- 800 a year, for the landing gear of a 70 kg spraying drone.
- Job: join the rear end of a leg tube to the frame rail above it, so that a bent leg can be replaced.
- The leg is a 25 mm tube, cross-drilled 5.5 mm at 12 and 38 mm from its upper end. Datum: the upper hole.
- The leg lies in a plane that leans 7° outward toward the ground. In that plane the tube runs down and rearward, 20° from upright.
- The rail is a 6061 box, 40 mm wide. In the leg's plane its underside passes 31 mm above the datum and falls 10° toward the rear.
- Hard landing: 560 N upward at the foot, which stands about 61 mm outboard of this piece at the datum.
- Mud, fertiliser and daily washing.

The leg has to come off and the rail can't, so the lug is welded to the rail and bolted to the tube. It is a flat plate of 6061-T6, laser cut, and then drilled for two M5 bolts 26 mm apart. It lies in the leg's own plane, flat against the tube's side, and needs no bend.

The foot stands outboard, so landing bends the plate sideways: 560 N x 0.061 m = 34 N m at the upper hole. With 8 mm of thickness and about 31.5 mm of width left beside the hole, that is 34,000 / 336 = 101 MPa, even if nothing else steadies the leg.

The plate is 24 mm wide at its lower end, about the tube's width, and spreads to 50 mm at the rail, where welding softens the metal. The top edge is cut to the rail's slope, so the weld has at most a 1 mm gap to fill, on the side where the plate leans away. The lower corners are rounded to 8 mm.

The part in FreeCAD (millimetres):

```python
"""Rear lug, drawn in the leg's plane: x runs rearward and y upward.

The origin is the leg's, level with the foot's axis; the upper hole, the brief's datum, lies at (347.1, 364.7).
"""

import math
import FreeCAD as App
import Part
from FreeCAD import Vector

FRONT_ROOT = (175, -215, 538)
REAR_ROOT = (253, 286, 400)
BEAM = 60
DECK_SLOPE = 10  # the rails fall toward the tail
RAIL_H = 25
RAIL_Z = (BEAM + RAIL_H) / 2  # above the rear beam's axis
BEAM_BOTTOM = FRONT_ROOT[2] - BEAM / 2
LEG_D = 25
LEG_LEAN = 7
LEG = [(-226, 460), (-306, 363), (-388, 0), (-222, 0), (-160, 130), (236, 130), (298, 0), (480, 0), (343, 376)]
LEG_BOLTS, LUG_T = (12, 38), 8  # from each end of the tube
FOOT_D = 56


def rad(degrees):
    return math.radians(degrees)


def rail_z(y):
    """Height of the rails' centre line."""
    return REAR_ROOT[2] + RAIL_Z / math.cos(rad(DECK_SLOPE)) + (REAR_ROOT[1] - y) * math.tan(rad(DECK_SLOPE))


def leg_bolts(end):
    """The two bolts at the front (0) or rear (1) end of a leg, in its plane."""
    a, b = (Vector(x, y, 0) for x, y in (LEG[:2], LEG[:-3:-1])[end])
    along = (b - a).normalize()
    return [a + along * s for s in LEG_BOLTS]


def outline(corners):
    """A face through corners (x, y) or (x, y, radius)."""
    points, ends = [Vector(c[0], c[1], 0) for c in corners], []
    for k, (p, c) in enumerate(zip(points, corners)):
        r = c[2] if len(c) > 2 else 0
        if not r:
            ends.append((p, None, p))
            continue
        a = (points[k - 1] - p).normalize()
        b = (points[(k + 1) % len(points)] - p).normalize()
        half = a.getAngle(b) / 2
        middle = p + (a + b).normalize() * (r / math.sin(half) - r)
        ends.append((p + a * (r / math.tan(half)), middle, p + b * (r / math.tan(half))))
    edges = []
    for (start, middle, end), following in zip(ends, ends[1:] + ends[:1]):
        if middle is not None:
            edges.append(Part.Arc(start, middle, end).toShape())
        if (following[0] - end).Length > 1e-6:
            edges.append(Part.LineSegment(end, following[0]).toShape())
    return Part.Face(Part.Wire(edges))


end = 1

near, far = leg_bolts(end)
down = (far - near).normalize()
across = Vector(-down.y, down.x, 0)


def top(y):
    z = rail_z(y) - RAIL_H / 2 / math.cos(rad(DECK_SLOPE)) if end else BEAM_BOTTOM
    return y, (z - FOOT_D / 2 + LEG_D / 2 * math.sin(rad(LEG_LEAN))) / math.cos(rad(LEG_LEAN))


front, rear = (326, 376) if end else (-224, -189)
low_front = far + down * 11 - across * 12
low_rear = far + down * 11 + across * 12

lug = outline([
    top(front),
    (low_front.x, low_front.y, 8),
    (low_rear.x, low_rear.y, 8),
    top(rear),
]).extrude(Vector(0, 0, LUG_T))
for bolt in (near, far):
    lug = lug.cut(Part.makeCylinder(2.75, LUG_T + 2, bolt - Vector(0, 0, 1)))

result = lug
Part.show(result)
```
